This is the open-topped lower half of a plug-in power supply case, 185 x 73.5 x 40 mm outside. It carries everything, including an 80 N pull. x runs from the front, y from the latch-side wall, z from the underside.

- Circuit board, underside z 7: M3 bushes (hole 4.3) at (36.5, 9.5), (36.5, 66), (122.5, 33), (178.5, 9), (178.5, 66). M4 earth bush (hole 5.5): (25, 11). The board's 64 mm edge leaves at the rear.
- Fan: x 1–29, y 31–71, full height.
- Front panel, flat M3 screws: floor (6.5, 13), (6.5, 24.5); far wall x 10, z 9 and 31.
- Latch, 2.5 mm rivets: near wall x 73 and 83, z 11. Its tooth crosses the wall at x 7–16.5, z 22.8–24.
- Cover, 0.8 mm sheet: far flange outside, down to z 29.5; M3 screws at z 33.8, far x 36.5 and 176, near x 160. It also needs backing at its rear grille.
- Room for the bay key: floor, y 18–22, last 7 mm.
- Six thin leads run along the near wall, outside an insulating liner whose near side stands at y 4.3.

100,000 a year.

One U of 0.8 mm galvanised steel from a progressive die carries all these points and leaves the top open for assembly.

The fan is as tall as the case, so the floor is cut away beneath it. The far wall steps in by 0.8 mm above z 27, which lets the cover's flange lie within the 73.5 mm width. On the near side two folded hooks, 4 mm long, hold the cover's edge down, so one screw is enough there.

M3 threads for the far cover screws sit in collars drawn 1 mm inward. That gives 1.8 mm of thread, against 0.8 mm in plain sheet. The other screw holes are countersunk at 120 degrees, 0.58 mm deep, so the cone ends within the sheet.

At the rear a sill rises to z 5.5, 1.5 mm under the board. A flange on each wall stands 0.1 mm behind the cover's grille and backs it. Three lances, 4 mm wide, carry the leads along the near wall. Reliefs at the flanges keep the bends from tearing.

The part in FreeCAD (millimetres):

```python
"""Base."""

import FreeCAD as App
import Part
from FreeCAD import Vector
from math import radians, sin, tan

LENGTH, WIDTH, HEIGHT = 185, 73.5, 40
T, R = 0.8, 0.8  # sheet, inner bend radius
BEND = R + T
RELIEF = 1
SINK_D, SINK_HOLE, SINK_CONE = 5.5, 3.5, 120  # seat of the M3 chassis screws: a head of 120 degrees ends within the outer sheet
M3, M4, COLLAR_H = 3, 4, 1  # threads, tapped collars
LIP_X, LIP_W = (2.5, 30.4), 2.45  # folded lip beside the fan
JOGGLE_Z, JOGGLE_ANGLE = 27, 30  # the far wall steps in behind the cover's flange
HOOK_XS, HOOK_L, HOOK_REACH, HOOK_TOP = (82, 167.5), 4, 2.45, 39.6
WALL_DIP_X, WALL_DIP_H = (54.5, 75), 2
SILL_H = 5.5  # rear lip under the card edge
BASE_END, STOP_Z, STOP_W = LENGTH - T - 0.1, (11, 24), 4.3  # a flange of each wall backs the rear grille
KEY_Y, KEY_L = (18, 22), 7  # slot for the bay's key, which stops a module that is upside down
SHELF_XS, SHELF_Z, SHELF_W, SHELF_L = (42, 92, 140), 22.5, 4, 3.2  # lances that carry the fan and lamp leads outside the liner
FLANGE_Z = 29.5
NOTCH_Y = 30.5
GRILLE_SIDE = 3
SIDE_SCREW_Z, FAR_SCREW_XS, NEAR_SCREW_X = 33.8, (36.5, 176), 160
FAN_Y, FAN_Z = 51, HEIGHT / 2
FOOT_SCREWS = [(6.5, 13), (6.5, 24.5)]
CHEEK_SCREWS = [(10, FAN_Z - 11), (10, FAN_Z + 11)]
LEAF_Z = (1.6, 20.5)
RIVETS = [(73, 11), (83, 11)]
RIVET_D = 2.5
RIVET_HEAD = 3.6
TOOTH_X = (7, 16.5)
TOOTH_Z = 24
BOARD_SCREWS = [(36.5, 9.5), (36.5, 66), (122.5, 33), (178.5, 9), (178.5, 66)]
BUSHES = {M3: (5.5, 5.2, 4.3), M4: (7, 6.4, 5.5)}  # body, flare and hole; the serrated shank is flared into a countersink
EARTH_STUD = (25, 11)


def block(x, y, z):
    """A box between two values of each of x, y and z."""
    return Part.makeBox(x[1] - x[0], y[1] - y[0], z[1] - z[0], Vector(x[0], y[0], z[0]))


def rounded(corners, radii):
    """A polygonal face with a radius for each corner; 0 leaves it sharp."""
    bends = []
    for a, p, b, r in zip([corners[-1], *corners], corners, [*corners[1:], corners[0]], radii):
        u, v = (a - p).normalize(), (b - p).normalize()
        half = u.getAngle(v) / 2
        middle = p + (u + v).normalize() * (r / sin(half) - r)
        bends.append((r, p + u * (r / tan(half)), middle, p + v * (r / tan(half))))
    edges = []
    for (r, start, middle, end), following in zip(bends, [*bends[1:], bends[0]]):
        if r:
            edges.append(Part.Arc(start, middle, end).toShape())
        edges.append(Part.makeLine(end, following[1]))
    return Part.Face(Part.Wire(edges))


def rect(u, v, r):
    """A rounded rectangle between two values of each of the sketch's axes."""
    return rounded([Vector(u[0], v[0], 0), Vector(u[1], v[0], 0), Vector(u[1], v[1], 0), Vector(u[0], v[1], 0)], [r] * 4)


def bent(points, t=T, r=R):
    """The section of a bent sheet, from the corners of its middle line."""
    points = [Vector(p[0], p[1], 0) for p in points]
    normals = [(b - a).normalize().cross(Vector(0, 0, 1)) for a, b in zip(points, points[1:])]
    pairs = list(zip([normals[0], *normals], [*normals, normals[-1]]))
    right, left = ([p + (m + n) * (side * t / 2 / (1 + m.dot(n))) for p, (m, n) in zip(points, pairs)] for side in (1, -1))
    left_turns = [m.cross(n).z > 0 for m, n in pairs[1:-1]]
    right_radii = [0, *[r + t if turn else r for turn in left_turns], 0]
    left_radii = [0, *[r if turn else r + t for turn in left_turns], 0]
    return rounded([*right, *left[::-1]], [*right_radii, *left_radii[::-1]])


def across(section, x, length):
    """Extrude a section with y and z from x toward the rear."""
    solid = section.extrude(Vector(0, 0, length))
    solid.Placement = App.Placement(Vector(x, 0, 0), App.Rotation(Vector(1, 1, 1), 120))
    return solid


def along(section, y, length):
    """Extrude a section with x and z from y toward the latch side."""
    solid = section.extrude(Vector(0, 0, length))
    solid.Placement = App.Placement(Vector(0, y, 0), App.Rotation(Vector(1, 0, 0), 90))
    return solid


def sunk(seat, d, hole, cone=90, t=T):
    """Cutter for a countersunk hole in a sheet; the seat is a point on its face and the way into it."""
    at, way = seat
    depth = (d - hole) / 2 / tan(radians(cone / 2))
    sink = Part.makeCone(d / 2, hole / 2, depth, at, way)
    return Part.makeCylinder(hole / 2, t, at, way).fuse(sink)


PANEL_SCREWS = [(Vector(x, y, 0), Vector(0, 0, 1)) for x, y in FOOT_SCREWS] + [
    (Vector(x, WIDTH, z), Vector(0, -1, 0)) for x, z in CHEEK_SCREWS
]
FAR_SCREWS = [(x, SIDE_SCREW_Z) for x in FAR_SCREW_XS]
NEAR_SCREW = (Vector(NEAR_SCREW_X, 0, SIDE_SCREW_Z), Vector(0, 1, 0))
BUSH_SEATS = [
    ((Vector(at[0], at[1], 0), Vector(0, 0, 1)), BUSHES[M4 if at == EARTH_STUD else M3]) for at in (*BOARD_SCREWS, EARTH_STUD)
]
RIVET_SEATS = [(Vector(x, 0, z), Vector(0, 1, 0)) for x, z in RIVETS]


near, far, low = T / 2, WIDTH - T / 2, T / 2
step = T / tan(radians(JOGGLE_ANGLE))
trough = [(near, HEIGHT - T), (near, low), (far, low)]

# fan end, with the lip
base = across(bent([*trough, (far, HEIGHT - T / 2), (WIDTH - LIP_W, HEIGHT - T / 2)]), 0, LIP_X[1])
# relief between lip and joggle
base = base.fuse(across(bent([*trough, (far, JOGGLE_Z - 2 * RELIEF)]), LIP_X[1], RELIEF))
joggled = bent([*trough, (far, JOGGLE_Z), (far - T, JOGGLE_Z + step), (far - T, HEIGHT - BEND - 0.2)])
base = base.fuse(across(joggled, LIP_X[1] + RELIEF, BASE_END - LIP_X[1] - RELIEF))

for x in HOOK_XS:
    hook = bent([(near, FLANGE_Z), (near, HOOK_TOP - T / 2), (HOOK_REACH, HOOK_TOP - T / 2)])
    base = base.cut(block((x - RELIEF, x + HOOK_L + RELIEF), (0, T), (HOOK_TOP - BEND - RELIEF / 2, HEIGHT)))
    base = base.fuse(across(hook, x, HOOK_L))

# sill
base = base.cut(block((LENGTH - BEND - RELIEF / 2, LENGTH), (GRILLE_SIDE, WIDTH - GRILLE_SIDE), (0, T)))
sill = bent([(LENGTH - 5, low), (LENGTH - T / 2, low), (LENGTH - T / 2, SILL_H)])
base = base.fuse(along(sill, WIDTH - GRILLE_SIDE - RELIEF, WIDTH - 2 * (GRILLE_SIDE + RELIEF)))

# stops behind the grille
base = base.cut(block((BASE_END - BEND - RELIEF / 2, LENGTH), (0, WIDTH), (STOP_Z[0] - RELIEF, STOP_Z[1] + RELIEF)))
for wall, tip in ((near, STOP_W), (far, WIDTH - STOP_W)):
    stop = bent([(BASE_END - 5, wall), (BASE_END - T / 2, wall), (BASE_END - T / 2, tip)])
    base = base.fuse(stop.extrude(Vector(0, 0, STOP_Z[1] - STOP_Z[0])).translated(Vector(0, 0, STOP_Z[0])))

# fan notch and key slot
base = base.cut(rect((-5, LIP_X[1] - RELIEF), (NOTCH_Y, WIDTH - LIP_W), RELIEF).extrude(Vector(0, 0, SILL_H)))
base = base.cut(rect((LENGTH - KEY_L, LENGTH + 5), KEY_Y, RELIEF).extrude(Vector(0, 0, SILL_H)))

for x in SHELF_XS:
    shelf = bent([(near, SHELF_Z - 1), (near, SHELF_Z), (near + SHELF_L, SHELF_Z)], r=0.1)
    base = base.cut(block((x - SHELF_W / 2, x + SHELF_W / 2), (0, T), (SHELF_Z - 0.5, SHELF_Z + SHELF_L)))
    base = base.fuse(across(shelf, x - SHELF_W / 2, SHELF_W))

base = base.cut(block((0, LIP_X[0]), (FAN_Y, WIDTH), (0, HEIGHT)))

# slot for the tooth
tooth_slot = rect((TOOTH_X[0] - 0.5, TOOTH_X[1] + 0.5), (LEAF_Z[1] - 0.2, TOOTH_Z + 0.5), 0.4)
base = base.cut(along(tooth_slot, T, T))
base = base.cut(along(rect(WALL_DIP_X, (HEIGHT - T - WALL_DIP_H, HEIGHT + 1), 0.5), T, T))

for seat in (*PANEL_SCREWS, NEAR_SCREW):
    base = base.cut(sunk(seat, SINK_D, SINK_HOLE, SINK_CONE))
for seat in RIVET_SEATS:
    base = base.cut(sunk(seat, RIVET_HEAD + 0.1, RIVET_D + 0.1))
for seat, (_, flare, hole) in BUSH_SEATS:
    base = base.cut(sunk(seat, flare, hole))

# collars drawn out of the far wall
for x, z in FAR_SCREWS:
    base = base.fuse(Part.makeCylinder((M3 + T) / 2, COLLAR_H, Vector(x, WIDTH - 2 * T, z), Vector(0, -1, 0)))
    base = base.cut(Part.makeCylinder(M3 / 2, COLLAR_H + T, Vector(x, WIDTH - T, z), Vector(0, -1, 0)))

result = base.removeSplitter()
Part.show(result)
```
